- Houses a mains supply and hangs it on a 35 mm rail, lips 1 or 1.5 mm thick. 100,000 a year.
- Datums (mm): front rim, underside, centreline. Room: 45 wide, 100 high, 85 deep.
- Rail: lower edge 29 up. Its upper lip pulls 280 N.
- Main board: 71.8 deep, 85 high, 1.6 thick, upright; component face 12.85 left.
- Front board: 34 × 84.2, back on the rim plane, pushed rearward with 60 N.
- Cap: tongues enter 2; side barbs 3.6 high lie 4.5-7.3 behind the rim, 21 and 69 up.
- Latch slider: plate 20 wide, 1.8 thick; wings 23 across, 18-28.5 up; barbs 21.6 across, 3 up. It moves 3.5 down and pulls rearward with 140 N.
- Its spring: 3 diameter, 12-27 up, 19 N.
- 8.3 W leaves by air; neighbours touch both sides. 45 °C outside, V-0, finger-safe.

The hook load wants one piece with no seam at the rear, so I mould a deep box in PC-ABS V0, open at the front. The inside tapers 0.5°, which takes the side walls from 1.6 mm at the rim to 2.3 mm at the back.

The sides are blocked, so air passes through 14 slots of 2.4 mm at each end. Three ribs per end tie the bars between the slots. The left ribs and two ramped ledges guide the main board, and the rib ends carry the front board.

The rail recess is 35.6 mm high. Its hook spans the full width, and its slot narrows from 1.9 mm at the mouth to 1 mm to grip either lip. With 280 N at the tip, the 1.6 mm root sees about 35 MPa.

The slider runs in a channel sunk 1 mm below the recess. Lips 2.1 mm thick, thinning to 1 mm at their upper ends, hold its wings, raked shoulders catch its barbs, and a peg and cradle seat the spring. Four side windows take the cap's barbs.

The part in CadQuery (millimetres):

```python
"""Body."""

from math import radians, tan
import cadquery as cq

WIDTH = 40
HEIGHT = 90
BODY_DEPTH = 78
MID = HEIGHT / 2
EDGE_R, REAR_R, INSIDE_R = 1.5, 0.6, 0.5
WALL = 1.6
REAR_WALL = 2
DRAFT = 0.5
FIT, PLAY = 0.1, 0.2
VENTS, VENT_FIRST, VENT_PITCH, VENT_W, VENT_DROP = 14, 13, 4.1, 2.4, 13
VENT_SIDE_DEEP, VENT_TOP_DEEP, VENT_R = 0.8, 1.3, 0.3
WINDOW_Y, WINDOW_L, WINDOW_H, WINDOW_PITCH = 4.3, 3.2, 4, 48
TONGUE_L = 2
BARB = 0.6
RIB_X, RIB_TIP, RIB_ROOT, RIB_H, RIB_RISE = 11.5, 1.3, 2.6, 2.7, 0.7
LEDGE_Z, LEDGE_LEAD, LEDGE_TIP, LEDGE_ROOT = 6.3, 8, 1, 2.3
RAIL_Z, RAIL_RECESS, RAIL_DEEP, RAIL_SLOT = 28.7, 35.6, 3.2, 1.6
HOOK_REACH, RAIL_LAND, RAIL_LEAD = 2.5, 1, 2
HOOK_MOUTH, HOOK_ROOT, HOOK_WEDGE = 1.9, 1, 0.35  # the slot closes on a lip of 1 or 1.5
RAIL_Y = BODY_DEPTH - RAIL_DEEP
SLIDER_W = 20
SLIDER_PLATE = 1.8
SLIDER_PLAY = 0.3
TRAVEL = 3.5
HEAD_Z = 27
BARB_Z = 3
BARB_RAKE = 15
LEG_L = 18
LIP_W = 1.5
CHANNEL_SUNK = 1
PEG = 2.6
CRADLE_DEEP = 0.5
SPRING_D = 3
SPRING_L = 15
SPRING_FREE = 19
CHANNEL_W = SLIDER_W + 2 * PLAY
CHANNEL_Y, SLIDE_IN = RAIL_Y - CHANNEL_SUNK, RAIL_Z - LEG_L  # the channel's floor, and how far the slider is pushed down on it when fitted
SPRING_Y = CHANNEL_Y - CRADLE_DEEP + FIT + SPRING_D / 2
BOARD_T = 1.6
MAIN_X = -RIB_X - (RIB_ROOT + FIT) / 2  # the parts' side
FOOT = (True, False)


def row(count, pitch, centre=0):
    return [centre + (n - (count - 1) / 2) * pitch for n in range(count)]


def across(y, x=0, z=0):
    """The plane (x, z) at depth y, facing the front."""
    return cq.Workplane("XZ", origin=(x, y, z))


def inward(y, z):
    """The plane at depth y, centred at height z and facing the rear."""
    return cq.Workplane(cq.Plane((0, y, z), (1, 0, 0), (0, 1, 0)))


LIP_Z = LEG_L - TRAVEL


def vent_grooves():
    """One groove round each end of the body, about y = 0."""
    whole = (
        cq.Workplane("XY")
        .box(WIDTH, VENT_PITCH, HEIGHT, centered=(True, True, False))
        .edges("|Y").fillet(EDGE_R)
    )
    slots = (
        cq.Workplane("YZ")
        .pushPoints([(0, 0), (0, HEIGHT)])
        .slot2D(2 * VENT_DROP, VENT_W, 90)
        .extrude(WIDTH, both=True)
    )
    core = (
        cq.Workplane("XY", origin=(0, 0, VENT_TOP_DEEP))
        .box(WIDTH - 2 * VENT_SIDE_DEEP, VENT_PITCH, HEIGHT - 2 * VENT_TOP_DEEP, centered=(True, True, False))
        .edges("|Y").fillet(VENT_R)
    )

    def on_rim(edge):
        """The slots' outline on the outer surface, without the seams inside."""
        c = edge.Center()
        return abs(c.y) < VENT_W / 2 + 0.01 and (abs(c.x) > 1 or not 1 < c.z < HEIGHT - 1)

    band = whole.cut(slots).edges().filter(on_rim).fillet(VENT_R).union(core)
    return whole.cut(band)


def body_room():
    return (
        inward(0, MID)
        .rect(WIDTH - 2 * WALL, HEIGHT - 2 * WALL)
        .extrude(BODY_DEPTH - REAR_WALL, taper=DRAFT)
        .edges().filter(lambda e: e.Center().y > 1)
        .fillet(INSIDE_R)
    )


def body_ribs():
    """They tie the vent bars, and their ends carry the front board. The main board runs between the left one and a ramped ledge."""
    side, rear = WALL - WIDTH / 2, BODY_DEPTH - REAR_WALL
    ledge = MAIN_X - BOARD_T - FIT / 2 - side
    lead = TONGUE_L + 1
    ribs = (
        across(lead, side, LEDGE_Z)
        .rect(FIT, LEDGE_TIP, centered=(False, True))
        .workplane(offset=lead - LEDGE_LEAD)
        .rect(ledge - RIB_RISE, LEDGE_TIP + FIT, centered=(False, True))
        .workplane(offset=LEDGE_LEAD - rear)
        .rect(ledge, LEDGE_ROOT, centered=(False, True))
        .loft(ruled=True)
    )
    for x in row(3, RIB_X):
        rib = (
            across(0, x, VENT_TOP_DEEP)
            .rect(RIB_TIP, RIB_H, centered=FOOT)
            .workplane(offset=-rear)
            .rect(RIB_ROOT, RIB_H + RIB_RISE, centered=FOOT)
            .loft(ruled=True)
        )
        ribs = ribs.union(rib)
    return ribs.union(ribs.mirror("XY", (0, 0, MID)))


def lip_windows():
    """The slots in which the slider's wings run, cored from inside the body; their lower ends stop it."""
    deep, high = RAIL_DEEP + REAR_WALL, RAIL_Z - RAIL_LAND - LIP_Z
    flare = deep * tan(radians(3))
    return (
        inward(CHANNEL_Y + SLIDER_PLATE + SLIDER_PLAY - deep, LIP_Z + high / 2)
        .pushPoints([(x, 0) for x in row(2, CHANNEL_W + LIP_W)])
        .rect(LIP_W + 2 * flare, high + 2 * flare)
        .extrude(deep, taper=3)
    )


def barb_face(x):
    """A point of the raked face on which the slider's barb hooks, so that the spring draws it deeper."""
    return x, BARB_Z + (x - CHANNEL_W / 2) * tan(radians(BARB_RAKE))


rail_top, bay = RAIL_Z + RAIL_RECESS, SLIDE_IN + 2 * PLAY
vents = [(0, VENT_FIRST + n * VENT_PITCH) for n in range(VENTS)]
body = (
    cq.Workplane("XY")
    .box(WIDTH, BODY_DEPTH, HEIGHT, centered=(True, False, False))
    .edges("|Y").fillet(EDGE_R)
    .faces(">Y").edges().fillet(REAR_R)
    .cut(body_room())
)

# The rear wall steps in behind the rail and the slider
inner_y = BODY_DEPTH - REAR_WALL
channel_step = inner_y - CHANNEL_Y + WALL
for z, wide, high, step in (
    (RAIL_Z - RAIL_LEAD - WALL, WIDTH - WALL, RAIL_RECESS + RAIL_LEAD + WALL + REAR_WALL, RAIL_DEEP),
    (WALL, CHANNEL_W + 2 * REAR_WALL, RAIL_Z, channel_step),
    (LIP_Z - REAR_WALL, CHANNEL_W + 2 * (LIP_W + REAR_WALL), RAIL_Z + bay - LIP_Z + 2 * REAR_WALL, channel_step),
):
    body = body.union(across(inner_y, z=z).rect(wide, high, centered=FOOT).extrude(step, taper=2))

# Vents: grooves round the ends, open between the side walls
grooves = vent_grooves()
for x, y in vents:
    body = body.cut(grooves.translate((x, y, 0)))
front = WIDTH / 2 - WALL
back = front - inner_y * tan(radians(DRAFT))
plan = (
    cq.Workplane("XY")
    .polyline([(-front, 0), (front, 0), (back, inner_y), (-back, inner_y)])
    .close()
    .extrude(HEIGHT)
)
openings = cq.Workplane("XY").pushPoints(vents).rect(WIDTH, VENT_W).extrude(HEIGHT).intersect(plan)
body = body.cut(openings).union(body_ribs())

# Rail recess with its fixed hook, and the snap windows
recess = (
    cq.Workplane("YZ")
    .polyline([
        (BODY_DEPTH, RAIL_Z - RAIL_LEAD), (BODY_DEPTH, rail_top - HOOK_REACH),
        (RAIL_Y + HOOK_MOUTH, rail_top - HOOK_REACH), (RAIL_Y + RAIL_SLOT, rail_top - HOOK_WEDGE), (RAIL_Y + HOOK_ROOT, rail_top),
        (RAIL_Y, rail_top), (RAIL_Y, RAIL_Z), (RAIL_Y + RAIL_LAND, RAIL_Z),
    ])
    .close()
    .extrude(WIDTH, both=True)
)
snaps = (
    cq.Workplane("YZ")
    .pushPoints([(WINDOW_Y + WINDOW_L / 2, z) for z in row(2, WINDOW_PITCH, MID)])
    .rect(WINDOW_L, WINDOW_H)
    .extrude(WIDTH, both=True)
)
body = body.cut(recess).cut(snaps)

# Sunk channel with shoulders for the barbs, a bay in which the slider is laid, and a cradle and peg for the spring
edge, notch = CHANNEL_W / 2, CHANNEL_W / 2 + BARB + PLAY
half = [(notch, 0), barb_face(notch), barb_face(edge), (edge, RAIL_Z)]
channel = (
    across(CHANNEL_Y)
    .polyline(half + [(-x, z) for x, z in reversed(half)])
    .close()
    .extrude(CHANNEL_Y - BODY_DEPTH)
)
slider_bay = (
    across(CHANNEL_Y, z=RAIL_Z - RAIL_LAND)
    .rect(CHANNEL_W + 2 * (LIP_W + PLAY), RAIL_LAND + bay, centered=FOOT)
    .extrude(CHANNEL_Y - BODY_DEPTH)
)
peg = (
    cq.Workplane("XY", origin=(0, CHANNEL_Y, HEAD_Z - SPRING_L - REAR_WALL))
    .box(PEG, PEG, REAR_WALL, centered=(True, False, False))
)
cradle = (
    cq.Workplane("XY", origin=(0, SPRING_Y, HEAD_Z - SPRING_L))
    .circle(SPRING_D / 2 + FIT)
    .extrude(SPRING_FREE + 1)
)
body = body.cut(channel.union(slider_bay)).cut(lip_windows()).union(peg).cut(cradle)

result = body
```
